We need a soft bush that carries one side of a drone's flight camera, keeps motor vibration out of the picture and lets the pilot set the tilt by hand. One part must serve both sides of the camera.

Measured outward from the camera's side face, the metal seat is a wall from 1.5 to 3.4 mm with an 11.6 mm round hole. On both sides of that wall there is room 13.8 mm across, ending outside at 5.1 mm. The rest of the frame starts 0.5 mm from the camera and must never touch it.

Cameras come with M2 side screws in different places: two 4.2 mm apart at the height of the tilt axis, one 2.8 mm below it, or one 3 mm above it and up to 1.6 mm off centre. The bush is pushed in without tools and must stay in. 6,000 a year.

Silicone is soft enough to damp, to be pushed through its seat and to turn there by hand. It is compression moulded and parted at the flange; the lip pulls out of the mould through the neck.

The flange is 13.4 mm across and 1.5 thick. It fills the space from the camera to the seat, so the camera bears on silicone and the 0.5 mm gap to the metal stays open. The neck is 12.1 mm in an 11.6 mm hole, and that squeeze holds the tilt; the friction is to be tested. A 12.6 mm lip, 0.9 thick, snaps out behind the wall and ends at 4.3 mm, inside the frame. Its rim is rounded by 0.5 to help it through.

Three 1.7 mm holes grip the M2 screws, and a slot of 5.2 × 2 mm takes the off-centre one. The pattern is symmetrical left to right, so the same part fits both sides.

The part in build123d (millimetres):

```python
"""Damper. Flange against the camera, neck in the seat, lip outside; y points to its slot."""

from build123d import *

CAMERA_GAP = 0.5
SEAT_D, SEAT_FROM, SEAT_TO = 11.6, 1, 2.9
DAMPER_FLANGE_D, DAMPER_LIP_D, DAMPER_LIP_T, DAMPER_SQUEEZE = 13.4, 12.6, 0.9, 0.5
DAMPER_HOLES, DAMPER_HOLE_D, DAMPER_SLOT = [(-2.1, -0.1), (2.1, -0.1), (0, -2.8)], 1.7, (3, 5.2, 2)
MIN = (Align.CENTER, Align.CENTER, Align.MIN)

y, length, width = DAMPER_SLOT
with BuildPart() as damper:
    Cylinder(DAMPER_FLANGE_D / 2, CAMERA_GAP + SEAT_FROM, align=MIN)
    Cylinder((SEAT_D + DAMPER_SQUEEZE) / 2, CAMERA_GAP + SEAT_TO, align=MIN)
    with Locations((0, 0, CAMERA_GAP + SEAT_TO)):
        Cylinder(DAMPER_LIP_D / 2, DAMPER_LIP_T, align=MIN)
    fillet(damper.edges().sort_by(Axis.Z)[-1], 0.5)
    with Locations(*DAMPER_HOLES):
        Hole(DAMPER_HOLE_D / 2)
    with BuildSketch():
        with Locations((0, y)):
            SlotOverall(length, width)
    extrude(amount=CAMERA_GAP + SEAT_TO + DAMPER_LIP_T, mode=Mode.SUBTRACT)

result = damper.part
```
